Each track roller of our tractor has two wheels on one turning shaft, one on either side of a hollow steel beam. Design the fixed body that holds the shaft's bearings in the beam.

Measure from the middle. The beam's two S355 cheeks are 12 thick, with outer faces at ±55; their holes will be cut to suit. Two tapered roller bearings of 50 × 80 × 20, set back to back, have their inner faces at ±103. Outside each sits a shaft seal of 65 × 80 × 8. Between the bearings the shaft is 58 across. The wheels turn round the ends: they leave a space 230 across from ±85 outward, and their bosses begin at ±140.

A roller carries up to 42 kN, in mud and water, and is packed with grease for a long life. We fit 350 a year.

The bearings sit outside the beam, inside the wheels' dishes, so the body is a tube that passes through both cheeks. S355 hollow bar welds straight to them.

It is 110 outside and 270 long. That leaves 5 mm to the wheels' bosses at each end. The bore of 72 clears the shaft's collar by 7 all round, as room for grease, and leaves a 4 mm shoulder behind each bearing.

Each end has one seat of 79.97, 32 deep. It takes the bearing's 20, a gap of 3 and the seal's 8, so bearing and seal share one diameter and one cut. The slight interference holds the standing outer race. The wall there is still 15.

The seats begin 48 mm outside the cheeks. That keeps them from the welds' heat, but not from their pull: if the tube bows by only 0.05 between the cheeks, each end tilts by about 4 × 0.05 / 110 = 1.8 mrad, or 6 minutes of arc, and tapered rollers stand only 2 to 4. So the seats are first turned to 78, 31 deep, and both are bored in line to 79.97, 32 deep, after the tube is welded in. The model shows them finished.

Both ends are alike, so the tube is turned end for end with the same settings.

The model, in FreeCAD:

```python
"""Roller housing."""

import FreeCAD as App
import Part
from FreeCAD import Vector

HOUSING_D, HOUSING_END, HOUSING_BORE = 110, 135, 72
RB_D = 80
RB_Z = 103
CUP_TIGHT = 0.03
ROLLER_SEAT = RB_D - CUP_TIGHT
CHAMFER = 1


def turned(points):
    """A body of revolution about z, from corners (diameter, z)."""
    corners = [Vector(d / 2, 0, z) for d, z in points]
    profile = Part.Face(Part.makePolygon(corners + corners[:1]))
    return profile.revolve(Vector(0, 0, 0), Vector(0, 0, 1), 360)


def mirrored(corners):
    return [(d, -z) for d, z in reversed(corners)] + corners


housing = turned(mirrored([
    (HOUSING_BORE, RB_Z),
    (ROLLER_SEAT, RB_Z),
    (ROLLER_SEAT, HOUSING_END - CHAMFER),
    (ROLLER_SEAT + 2 * CHAMFER, HOUSING_END),
    (HOUSING_D - 2 * CHAMFER, HOUSING_END),
    (HOUSING_D, HOUSING_END - CHAMFER),
]))

result = housing
Part.show(result)
```
